A small paper figure turns at the waist on a 9 g servo. This part holds that servo inside the legs. Datum: the middle of the servo's case, at the underside of its ears, 30 mm above the table; X runs to the back.

- Servo: case 22.8 × 12.2 mm, reaching 15.9 mm below the ears. The ears have 2 mm holes at X = ±13.9.
- Its flat lead leaves the rear end, 11.9 mm below the ears, and needs room to bend.
- It must go in and come out from above, through an opening 34 mm long that spans Y = −6.85 to +12.35.
- Two upright plates, 1 mm thick with inner faces at Y = ±20.55, carry the part. They can be slotted to suit.
- The legs are 42.7 mm from front to back inside.
- Loads: 0.15 N m about the servo's upright shaft, and 0.4 N down.
- The servo must be replaceable. Indoors; 40 a year.

Screws need depth to bite, so the plate is 3 mm birch plywood, laser cut, with 1.4 mm pilots drilled for 2 mm tapping screws. The torque puts 0.15 / 0.0278 = 5.4 N on each.

The lead stops the servo dropping straight in. A notch at the seat would take the wood from under the rear screw. The seat, 23.3 × 12.7 mm, is therefore widened by 5.5 mm toward +Y, and the notch is there, reaching X = 16.5. The servo goes in at that side and slides back until both ears lie on wood. Only 1.25 mm is left between each screw and the seat, so the screws are tightened gently.

The plate is 41 × 41.1 mm with its corners cut off by 8 mm. A 16 mm wide tab on each side fills the upright plate's thickness, with 0.5 mm chamfers to lead it in.

CAD program (build123d, mm):

```python
"""Deck. The waist servo is screwed onto it from above. X runs to the back; its two tabs lie in the upright plates.
Z = 0 is its underside; the brief's datum is on its top, at Z = 3."""

from build123d import *

CARD = 0.3  # shells, about 230 g/m2
GREYBOARD = 1.0  # flat spacers and ribs
PLY = 3.0  # birch plywood, for all that takes a screw
FIT = 0.15  # play on each side where one piece slides into another
LEAD_IN = 0.5  # chamfer on what goes first into a slot or sleeve
SERVO_LENGTH, SERVO_WIDTH = 22.8, 12.2
EARS_PITCH = 27.8
WINDOW_LENGTH, WINDOW_WIDTH = SERVO_LENGTH + 0.5, SERVO_WIDTH + 0.5  # seat for a 9 g micro servo
ENTRY_SHIFT = 5.5
NOTCH_START, NOTCH_END = 3, 16.5  # across and along, from the seat's middle; the lead has room for a bend of three diameters
SCREW_PILOT = 1.4
BODY = 44  # legs and torso are square in plan
INSET = BODY - 2 * CARD - 2 * FIT  # what slides inside them
DECK_WIDTH, DECK_DEPTH, DECK_CORNER, DECK_TAB = INSET - 2 * GREYBOARD, 41, 8, 16


def servo_cutout():
    """Seat, way in and pilot holes for a 9 g servo. Its lead is toward +X, and it comes in on the +Y side."""
    with BuildSketch() as cutout:
        with Locations((0, ENTRY_SHIFT / 2)):
            Rectangle(WINDOW_LENGTH, WINDOW_WIDTH + ENTRY_SHIFT)
        with Locations((0, NOTCH_START)):
            Rectangle(NOTCH_END, WINDOW_WIDTH / 2 + ENTRY_SHIFT - NOTCH_START, align=(Align.MIN, Align.MIN))
        with GridLocations(EARS_PITCH, 0, 2, 1):
            Circle(SCREW_PILOT / 2)
    return cutout.sketch


def tenoned(length, width):
    """A bar along X whose two ends are tabs with a lead-in."""
    with BuildSketch() as bar:
        Rectangle(length, width)
        chamfer(bar.vertices(), LEAD_IN)
    return bar.sketch


with BuildPart() as deck:
    with BuildSketch() as outline:
        Rectangle(DECK_DEPTH, DECK_WIDTH)
        chamfer(outline.vertices(), DECK_CORNER)
        add(tenoned(INSET, DECK_TAB), rotation=90)
        add(servo_cutout(), mode=Mode.SUBTRACT)
    extrude(amount=PLY)

result = deck.part
```
